- Double-acting piston that drives a gripper's wedge through 9.7 mm. Height 0 is the cap face where it stops at the rear.
- Cylinder: Ø56, with its floor at height 30.7. The cap's recess is Ø45 up to height 12.
- Front stop: the end of a fixed Ø23 neck at height 26, with a Ø16 bore.
- Rod: Ø15.91, guided in that neck; its end is at height 11.3. It has an M6 thread, and a 2 mm pin stands 2 mm out of it, 5.5 off the axis at 0°.
- Two nested springs, Ø39 outside and Ø24.2 inside, bear on a fixed seat at height 37. They need 32.5 mm and push with 520 to 805 N.
- Magnetic switches outside the cylinder, at 75° and 105°, must sense it.
- Up to 6.5 bar on either side. Yearly need: 500.

The springs need 32.5 mm behind a seat at height 37, so the piston becomes a cup with its floor at 4.5. It is turned from 7075-T6 bar, milled in the cup and on the rear face, and hard anodised. Aluminium also lets the magnets' field reach the switches.

A Ø22 hub rises to 16.3 and meets the neck after exactly 9.7 mm. It takes 5 mm of the rod, which carries the piston. The rim is Ø55.6, clear of the bore by 0.2 mm all round, and only the seal in its groove touches. The 4 mm floor meets the hub in R1, because the floor bends there under pressure.

At the rear, an outer ring makes the stop, and two vents let air in behind the whole face. Four magnet holes lie in pairs facing the switches. Two 3 mm holes take a pin spanner, which holds the piston in line while the screw is tightened.

CAD program (CadQuery, mm):

```python
"""Piston."""

from math import cos, radians, sin
import cadquery as cq

EDGE = 0.3  # broken edges and the mouths of holes
LEAD = 0.5  # lead-in chamfers
NOTCH_ANGLES, KEYHOLE_ANGLES = (-15, 75), (-75, 105)  # U-notches and round notches in the cap's rim, for the switches' cables
SWITCH_ANGLES = (NOTCH_ANGLES[1], KEYHOLE_ANGLES[1])
BORE_D, STROKE = 56, 9.7  # 8 at each jaw once the wedge's play is taken up
NECK_Z = 26
ROD_D = 16
ROD_SEAT = 5
PISTON_PLAY, RIM_Z, RIM_T = 0.4, 13, 7.5  # the rod carries the piston, and only the X-ring touches the bore
PAD, PAD_D, VENT_W = 0.5, 38, 6  # a ring outside this diameter stops on the cap; two vents let the air inside it
CUP_D, CUP_FLOOR_Z = 44, 4.5
HUB_D, HUB_R, HUB_Z = 22, 1, NECK_Z - STROKE  # the 4 mm floor meets the hub in a radius: 80 MPa there at 6.5 bar
ROD_Z = HUB_Z - ROD_SEAT
X_RING_Z = 16.7
X_RING_W = 3.3
X_RING_ROOT = 51.4
PISTON_SCREW_M, PISTON_SINK_D, PISTON_SINK = 6, 11.5, 7.5
KEY_D, KEY_L, KEY_X, KEY_DEPTH, KEY_PLAY = 2, 6, 5.5, 4, 0.2  # a spring pin, tight in the rod and loose in the piston, clocks the magnets
SPANNER_D, SPANNER_X, SPANNER_DEPTH = 3, 8.4, 2.5  # two holes in line with it, by which the piston is held and turned
MAGNET_D, MAGNET_H, MAGNET_R, MAGNET_PLAY, MAGNET_SPREAD = 4, 6, 22.8, 0.1, 7
MAGNET_ANGLES = tuple(a + way * MAGNET_SPREAD for a in SWITCH_ANGLES for way in (-1, 1))  # like poles forward, they give each switch about 5 mT
SEAT_D = 40
SEAT_R = 0.5
CLEAR = {2: 2.4, 3: 3.4, 4: 4.5, 5: 5.5, 6: 6.4}


def polar(r, angle):
    return r * cos(radians(angle)), r * sin(radians(angle))


def turned(profile):
    """Revolves (radius, height) corners about z; a third size rounds its corner."""
    body = cq.Workplane("XZ").polyline([corner[:2] for corner in profile]).close().revolve(360, (0, 0, 0), (0, 1, 0))
    for r, z, radius in (corner for corner in profile if len(corner) == 3):
        body = (
            body.edges("%CIRCLE")
            .filter(lambda e: abs(e.radius() - r) < 1e-3 and abs(e.Center().z - z) < 1e-3)
            .fillet(radius)
        )
    return body


PISTON_R = (BORE_D - PISTON_PLAY) / 2
RIM_FRONT_Z = RIM_Z + RIM_T
PISTON_PROFILE = [
    (PISTON_SINK_D / 2 + EDGE, PAD), (PAD_D / 2 - PAD, PAD), (PAD_D / 2, 0), (CUP_D / 2 - LEAD, 0), (CUP_D / 2, LEAD), (CUP_D / 2, RIM_Z),
    (PISTON_R - EDGE, RIM_Z), (PISTON_R, RIM_Z + EDGE),
    (PISTON_R, X_RING_Z - X_RING_W / 2), (X_RING_ROOT / 2, X_RING_Z - X_RING_W / 2),
    (X_RING_ROOT / 2, X_RING_Z + X_RING_W / 2), (PISTON_R, X_RING_Z + X_RING_W / 2),
    (PISTON_R, RIM_FRONT_Z - LEAD), (PISTON_R - LEAD, RIM_FRONT_Z), (SEAT_D / 2 + EDGE, RIM_FRONT_Z), (SEAT_D / 2, RIM_FRONT_Z - EDGE),
    (SEAT_D / 2, CUP_FLOOR_Z, SEAT_R), (HUB_D / 2, CUP_FLOOR_Z, HUB_R), (HUB_D / 2, HUB_Z),
    (ROD_D / 2 + LEAD, HUB_Z), (ROD_D / 2, HUB_Z - LEAD), (ROD_D / 2, ROD_Z), (CLEAR[PISTON_SCREW_M] / 2, ROD_Z),
    (CLEAR[PISTON_SCREW_M] / 2, PISTON_SINK), (PISTON_SINK_D / 2, PISTON_SINK), (PISTON_SINK_D / 2, PAD + EDGE)]
KEY_SOCKET = KEY_L - KEY_DEPTH + EDGE

vents = cq.Workplane("XY").rect(BORE_D, VENT_W).extrude(PAD)
spanner_holes = (
    cq.Workplane("XY", origin=(0, 0, PAD))
    .pushPoints([(SPANNER_X, 0), (-SPANNER_X, 0)])
    .circle(SPANNER_D / 2)
    .extrude(SPANNER_DEPTH)
)

piston = (
    turned(PISTON_PROFILE)
    .cut(vents)
    .cut(spanner_holes)
    .copyWorkplane(cq.Workplane("XY", origin=(0, 0, RIM_FRONT_Z)))
    .pushPoints([polar(MAGNET_R, a) for a in MAGNET_ANGLES])
    .hole(MAGNET_D + MAGNET_PLAY, MAGNET_H)
    .copyWorkplane(cq.Workplane("XY", origin=(0, 0, ROD_Z)))
    .pushPoints([(KEY_X, 0)])
    .cskHole(KEY_D + KEY_PLAY, KEY_D + KEY_PLAY + 2 * EDGE, 90, KEY_SOCKET)
)

result = piston
```
